- Plug contact of an octal relay, carrying up to 10 A from the socket to a wire inside.
- Socket: takes a pin 2.36 ± 0.08 mm across, 10 mm long from the socket's face.
- Base: plastic plate 2.4 mm thick with a 2.4 mm hole. A ring on its underside holds it 0.8 mm off the socket's face.
- Wire: comes down from above on the pin's axis, either 1 mm solid copper or a 0.75 mm² strand; on two pins, a 0.4 mm coil wire.
- All eight wires are soldered in one operation, after the relay's inside is built. The heat must stay away from the plate.
- Plugging and unplugging load each pin with about 12 N, both ways.
- Needed: 4,000,000 a year.

Soldering late and far from the plate points to the tip, so the pin is a tube: the wire runs down it and is dip-soldered at the far end. The bore is 1.76 mm and narrows through a cone to 1.3 mm, which guides the wire into the tip and leaves little space round the thicker wires for solder to fill.

The wall section is π/4 × (2.36² − 1.76²) = 1.9 mm², or about 5 A/mm² at 10 A.

A collar 3.3 mm across takes the push of plugging in. It is 0.7 mm thick, so it stays clear of the socket's face. Above the plate the rim is rolled over to 3.1 mm, and this takes the pull: 12 N on about 3 mm² is 4 MPa on the plastic.

At four million a year, cold forming from brass C260 wastes far less metal than turning. Nickel plating protects the sliding surface, and the rounded tip finds the socket.

The part in CadQuery (millimetres):

```python
"""Pin. Along z, with the floor of the base at z = 0."""

import cadquery as cq

PIN_D = 2.36
PIN_L = 10
PIN_BORE, TIP_HOLE, CURL_H = 1.76, 1.3, 0.4  # tubes: the wires run down them and are soldered in their tips
COLLAR_D = 3.3
RING_H = 0.8
FLANGE = 2.4

length = FLANGE + RING_H + PIN_L
collar = cq.Workplane("XY", origin=(0, 0, -FLANGE)).circle(COLLAR_D / 2).extrude(-(RING_H - 0.1))
curl = cq.Workplane("XY").circle(COLLAR_D / 2 - 0.1).extrude(CURL_H).faces(">Z").edges().fillet(0.3)
# A cone leads the wire into the tip
cone = cq.Solid.makeCone(TIP_HOLE / 2, PIN_BORE / 2, 0.5, pnt=cq.Vector(0, 0, 0.5 - length))

pin = (
    cq.Workplane("XY")
    .circle(PIN_D / 2)
    .extrude(-length)
    .faces("<Z")
    .edges()
    .fillet(0.45)
    .union(collar)
    .union(curl)
    .faces(">Z")
    .workplane()
    .hole(PIN_BORE, CURL_H + length - 1)
    .faces(">Z")
    .workplane()
    .hole(TIP_HOLE)
    .cut(cq.Workplane(obj=cone))
)

result = pin
```
